A pool robot's brush is a rubber mat with blades, wrapped round a core on a steel shaft. Design the core. The mat gets changed by hand without taking the brush out, and the core mustn't trap air, because the robot is nearly weightless in water.

Measure from the middle of the brush. The shaft is 6 mm square stainless bar, 261 long. Hubs sit on it from ±118 outward. The mat is 2.7 thick and 255 long, with a bore of 37.6 before it is stretched on. Where its edges meet, their tabs interlock, with a single line of nine 2.7 mm holes: at 0, ±56.7 and ±113.3 in one edge, and at ±42.5 and ±99.2 in the other. Eight rows of four 3.4 mm air holes, at 40° steps round from that line, lie by turns at ±14.2, ±42.5, ±70.8 and ±99.2. If the brush jams, the drive can put 1.75 N m through it. We need 30,000 a year.

An open spool floods at once where a tube would hold air. It has a slim middle, 11.6 across, with four lengthwise ribs and nine discs. Four notches in each disc let water and air run from end to end. Air that gathers above the notches leaves through the mat's air holes. If the brush stands with its buttons down, eight of these are too low and leave about 2 ml each, 16 g of lift in all, until it turns.

I mould it in PP-GF30 straight over the shaft. The square bar then keys it along its whole length, with no play and no fasteners. It ends at ±117.4, 0.6 short of the hubs.

The discs are 38 across, so the mat is stretched slightly and grips. Nine buttons along one rib go through its holes. Their stems are 2.6 thick, with 4.4 mm heads tapered for pushing the rubber over. In a jam, 1.75 N m at 20 mm radius is 88 N. Only one edge of the mat pulls at a time, so as few as four buttons share it, at 22 N each. That bends a stem with about 17 MPa, even if the mat's grip is ignored.

The mould parts through the line of buttons, so they need no slides.

The model, in FreeCAD:

```python
"""Brush core. A ribbed spool moulded over the shaft, with the mat's buttons toward +x. Notches in its discs let it flood from end to end."""

import FreeCAD as App
import Part
from FreeCAD import Vector

BRUSH_HALF = 127.5
BLADES = 9
BLADE_PITCH = 2 * BRUSH_HALF / BLADES
CORE_R = 19
MAT_R = 21.5
BUTTON_D = 2.6
BUTTON_HEAD = 4.4
BUTTONS = [[BLADE_PITCH * k for k in ks] for ks in ((-4, -2, 0, 2, 4), (-3.5, -1.5, 1.5, 3.5))]  # for the tabs of each edge
SHAFT_FLAT = 3
SHAFT_END = 130.5
PINION_X = 118


def outline(points):
    """A flat face bounded by a polygon."""
    corners = [Vector(*p) for p in points]
    return Part.Face(Part.makePolygon(corners + corners[:1]))


def prism(points, way):
    return outline(points).extrude(Vector(*way))


def both_sides(*shapes):
    return [*shapes, *(s.mirror(Vector(0, 0, 0), Vector(1, 0, 0)) for s in shapes)]


def make_brush_shaft():
    """Square bar, which keys the core and both hubs."""
    return Part.makeBox(2 * SHAFT_FLAT, 2 * SHAFT_FLAT, 2 * SHAFT_END, Vector(-SHAFT_FLAT, -SHAFT_FLAT, -SHAFT_END))


half, r = PINION_X - 0.6, CORE_R - 0.1
core = Part.makeCylinder(5.8, 2 * half, Vector(0, 0, -half))
core = core.fuse(Part.makeBox(2 * r, 2.4, 2 * half, Vector(-r, -1.2, -half))).removeSplitter()
rib = prism([(x, y, -half) for x, y in ((-1, -r), (1, -r), (1.3, 0), (1, r), (-1, r), (-1.3, 0))], (0, 0, 2 * half))
core = core.fuse(rib).removeSplitter()

disc = prism([(-20, y, z) for y, z in ((-CORE_R - 1, -1), (0, -1.25), (CORE_R + 1, -1), (CORE_R + 1, 1), (0, 1.25), (-CORE_R - 1, 1))], (40, 0, 0))
disc = disc.common(Part.makeCylinder(CORE_R, 4, Vector(0, 0, -2)))
notch = prism([(4.2, 7, -2), (9.8, 7, -2), (10, 20, -2), (4, 20, -2)], (0, 0, 4))
for tool in both_sides(notch, notch.mirror(Vector(0, 0, 0), Vector(0, 1, 0))):
    disc = disc.cut(tool)
disc = disc.Solids[0]
levels = (1.25 - half, *(BLADE_PITCH * k for k in range(-3, 4)), half - 1.25)
core = core.multiFuse([disc.translated(Vector(0, 0, z)) for z in levels]).removeSplitter()

button = outline([
    (6, 0, 0),
    (6, 0, BUTTON_D / 2),
    (MAT_R, 0, BUTTON_D / 2),
    (MAT_R, 0, BUTTON_HEAD / 2),
    (MAT_R + 0.6, 0, BUTTON_HEAD / 2),
    (MAT_R + 1.6, 0, BUTTON_D / 2),
    (MAT_R + 1.6, 0, 0),
]).revolve(Vector(0, 0, 0), Vector(1, 0, 0), 360)
core = core.multiFuse([button.translated(Vector(0, 0, z)) for z in sum(BUTTONS, [])]).removeSplitter()
core = core.cut(make_brush_shaft()).removeSplitter()

result = core
Part.show(result)
```
